Three small actuators hang beneath a greenhouse spray boom, and each needs a fixed point for its rear pin. The boom is painted steel tube with a flat underside, 50 mm wide and only 2 mm thick. The 8 mm pin lies across the boom, 30 mm below that underside. The actuator's fork has a 6.6 mm slot and a rounded end of 10 mm radius, and must swing freely. It loads the pin with up to 600 N, anywhere from steeply downward to nearly along the boom. It is a wet place. We need 30 a year, one design for all three positions.

The worst pull is along the boom: 600 N at 30 mm is 18 N m, which the lug must hand over to a thin wall. So the plate flares from a 22 mm wide eye to a 44 mm root that lies along the boom. Bending stress at the root is 18 N m / 1936 mm³ = 9 MPa, and the long weld spreads the load over the 2 mm wall.

Thickness is 6 mm, to turn in the 6.6 mm slot. The eye's 11 mm radius leaves 7 mm of steel round the 8.1 mm hole. With the pin 30 mm down, the fork's rounded end passes 20 mm below the boom.

The shape is symmetrical, so one piece serves actuators that lean either way. It's laser-cut from S235 and drilled, welded on, and painted with the boom, with the hole masked.

CAD program (OpenSCAD, mm):

```openscad
// Anchor lug. The origin is the pin's centre; y points up, and the boom's underside lies at y = 30.

$fn = 96;

LUG_T = 6;
ANCHOR_DROP = 30;
PIN_HOLE = 8.1;
EYE_R = 11;

linear_extrude(LUG_T)
    difference() {
        union() {
            circle(EYE_R);
            polygon([[-EYE_R, 0], [EYE_R, 0], [2 * EYE_R, ANCHOR_DROP], [-2 * EYE_R, ANCHOR_DROP]]);
        }
        circle(d = PIN_HOLE);
    }
```
